A gear motor drives a robot's wheel by chain, and this plate holds it so that the chain can be tensioned. Datum: the motor's axis at mid travel, x toward the wheel, on the outer face of a fixed 6 mm wall.

The motor's face lies in that plane, with a 32 x 3 mm pilot and four M5 threads on a 40 mm circle. It moves 12.5 mm in all along x. The wall has M5 threads at (-33.35, ±16) for clamping and at (16.15, ±34). In the latter sit stock shoulder screws, 7 mm in diameter and 4.1 mm long under an 11 mm head, which stay tight. The chain pulls toward the wheel with 506 N, 14 mm out from the wall.

Plate and motor go in through an opening 83 mm along x and 88 mm high. Adjustment is from outside, through two 12 mm high slots at ±14 mm in the robot's side plate, 28 mm out from the wall; they run from x = -37.35 to 18.65. 400 a year.

The chain pulls 14 mm outside the wall, so it tries to lift the plate's far end. The two clamping bolts are there. With the motor fully back they stand 60.1 mm from the plate's other end: 506 x 14 / 60.1 = 118 N of lift between them. At 3 kN each and a friction of 0.2 they hold 1.2 kN against sliding.

The plate is 4 mm 5052-H32, laser-cut to 79 x 84 mm, which passes the opening. The pilot hole is 32.3 mm. All four slots allow 12.5 mm of travel: 5.5 mm wide for the bolts, 7.3 mm for the shoulders.

The shoulder screws must guide without gripping. Sheet thickness varies, so I mill 12 mm wide lands round those slots to 3.8 mm, measured from the underside. That leaves 0.3 mm under the heads whatever the sheet. The motor's screw holes are drilled in the same set-up.

Two notches, 7 mm deep and 7 mm high, in the edge toward the wheel let a screwdriver push the plate back and tension the chain.

CAD program (CadQuery, mm):

```python
"""Motor plate."""

import math
import cadquery as cq

MEDIUM = 4
M5_CLEAR = 5.5
GUIDE_LENGTH = 4.1
GUIDE_SLOT = 7.3
AXLE_X = 346
TRAVEL, CHAIN_WEAR = 8, 4.5  # an axle goes each way; its motor follows it out, and backs off for a chain worn by 1.7%
CHAIN_CENTRES = 163.9
PILOT_D = 32
MOTOR_PCD = 40
MOTOR_X = AXLE_X - CHAIN_CENTRES
MOTOR_TRAVEL, MOTOR_MID = TRAVEL + CHAIN_WEAR, (TRAVEL - CHAIN_WEAR) / 2
PLATE_TAIL, PLATE_NOSE, PLATE_H = 46, 33, 42
PLATE_BOLTS, PLATE_GUIDES = ([(x, -h), (x, h)] for x, h in ((150.5, 16), (200, 34)))
LAND_WIDTH, LAND_T = 12, GUIDE_LENGTH - 0.3  # the plate is milled to this thickness under the guide screws' heads, so that it slides whatever its sheet
PRY_X, PRY_H, PRY_NOTCH = 26, 11, 7  # a screwdriver through a slot of the side plate levers the plate back, in its own plane
FACE_SCREWS = [(MOTOR_PCD / 2 * math.cos(math.radians(a)), MOTOR_PCD / 2 * math.sin(math.radians(a))) for a in range(45, 360, 90)]
PLATE_LANDS = [(x - MOTOR_X - MOTOR_MID, h) for x, h in PLATE_GUIDES]

notches = (
    cq.Workplane("XY")
    .pushPoints([(PLATE_NOSE, -PRY_H), (PLATE_NOSE, PRY_H)])
    .rect(2 * (PLATE_NOSE - PRY_X), PRY_NOTCH)
    .extrude(MEDIUM)
    .edges("|Z")
    .fillet(2)
)

plate = (
    cq.Workplane("XY", origin=(-PLATE_TAIL, 0, 0))
    .box(PLATE_TAIL + PLATE_NOSE, 2 * PLATE_H, MEDIUM, centered=(False, True, False))
    .edges("|Z")
    .fillet(5)
    .cut(notches)
    .copyWorkplane(cq.Workplane("XY"))
    .circle((PILOT_D + 0.3) / 2)  # the 52 mm gear motor's pilot
    .cutBlind(MEDIUM)
)
for screws, width in (PLATE_BOLTS, M5_CLEAR), (PLATE_GUIDES, GUIDE_SLOT):
    plate = (
        plate.pushPoints([(x - MOTOR_X - MOTOR_MID, h) for x, h in screws])
        .slot2D(MOTOR_TRAVEL + width, width)
        .cutBlind(MEDIUM)
    )
plate = (
    plate.pushPoints(FACE_SCREWS)
    .circle(M5_CLEAR / 2)
    .cutBlind(MEDIUM)
    .copyWorkplane(cq.Workplane("XY", origin=(0, 0, LAND_T)))
    .pushPoints(PLATE_LANDS)
    .slot2D(MOTOR_TRAVEL + LAND_WIDTH, LAND_WIDTH)
    .cutBlind(MEDIUM)
)

result = plate
```
